Three identical gear wheels step down the fine focus of a microscope inside its knob. Each one is driven by a small steel pinion and turns the shaft it sits on.

- Mesh with an 18-tooth, module 0.3 pinion at a centre distance of 14.1 mm.
- Sit on a steel seat 3.05 mm in diameter and 2.5 mm long, against a 4 mm shoulder whose edge is chamfered by 0.16 mm, and never slip on it.
- The three wheels overlap in plan, with their planes 3.5 mm apart; they must not touch.
- Load: up to 9 N at the teeth, when the fine knob is turned against the focus stop.
- Light grease, hand speed, no audible or felt roughness.
- 1,200 a year.

Centre distance and module give 2 × 14.1 / 0.3 − 18 = 76 teeth, and an outside diameter of 23.4 mm. I choose free-cutting brass: it runs smoothly against a steel pinion and machines quickly. The blank is turned and the teeth are hobbed.

A face of 2.5 mm uses the whole seat and leaves 1 mm between neighbouring wheels. Tooth stress at 9 N is 9 / (2.5 × 0.3 × 0.43) = 28 MPa, low for brass.

The bore is 3.00 mm, a 0.05 mm press on the seat. It has to pass 9 × 11.4 = 103 N mm. The brass round the bore yields from about 0.01 mm of press, so 100 MPa of contact pressure is a low estimate. With that, friction of 0.1 and the 2.1 mm of bore that grips, between its own 0.1 mm chamfer and the 0.3 mm chamfer on the seat's end, it holds about 300 N mm, so there is no key or screw.

The bore's chamfers are only 0.1 mm, so that the wheel seats firmly on the shoulder, which is flat only to 3.68 mm. Chamfers of 0.3 mm, as on the rim, would open the bore to 3.6 mm. The ring left, 0.04 mm wide, would crush at about 150 N, and pressing such a wheel on takes 180 N or more. With 0.1 mm the ring is 0.24 mm wide and bears about 800 N. Pressing takes 200 N at the low estimate of 100 MPa, and about 700 N if the brass round the bore yields fully, at some 360 MPa, so the ring holds, but with little to spare. I ask the designer of the shafts to keep the corner between seat and shoulder, which is drawn sharp, to a radius of 0.1 mm at most. Both faces are plain, without hub or spokes, so blanks can be stacked for hobbing.

The model, in CadQuery:

```python
"""Planet wheel."""

from math import acos, cos, degrees, pi, radians, sin, tan
import cadquery as cq

FINE_MODULE = 0.3
FINE_WHEEL = 76


def polar(r, angle):
    return r * cos(radians(angle)), r * sin(radians(angle))


def teeth(body, module, count, a, b):
    """Cuts 20 degree teeth from z = a to b, with a tooth on +x.

    The flanks are drawn straight between involute points at root and tip, which leaves this wheel a backlash of 0.07 mm.
    The hob cuts true involutes, with a backlash of a tenth of the module, 0.03 mm.
    """
    pitch = module * count / 2
    base, root, tip = pitch * cos(radians(20)), pitch - 1.25 * module, pitch + 1.1 * module

    def involute(r):
        t = acos(min(base / r, 1))
        return degrees(tan(t) - t)

    def flank(r, side):
        return polar(r, side * (degrees((pi / 2 + 0.1) / count) + involute(r) - involute(pitch)))

    gap = (
        cq.Workplane("XY", origin=(0, 0, a))
        .polyline([flank(root, -1), flank(tip, -1), (tip + module, 0), flank(tip, 1), flank(root, 1)])
        .close()
        .extrude(b - a)
        .val()
    )
    gaps = (
        cq.Workplane("XY")
        .polarArray(0, 180 / count, 360, count)
        .eachpoint(lambda loc: gap.moved(loc))
    )
    return body.cut(gaps)


count = FINE_WHEEL
bore = 3

blank = (
    cq.Workplane("XY")
    .circle(FINE_MODULE * (count + 2) / 2)
    .circle(bore / 2)
    .extrude(2.5)
    .faces("|Z")
    .edges(cq.selectors.RadiusNthSelector(-1))
    .chamfer(0.3)
    .faces("|Z")
    .edges(cq.selectors.RadiusNthSelector(0))
    .chamfer(0.1)  # small at the bore, to leave a face for the shoulder
)

result = teeth(blank, FINE_MODULE, count, 0, 2.5)
```
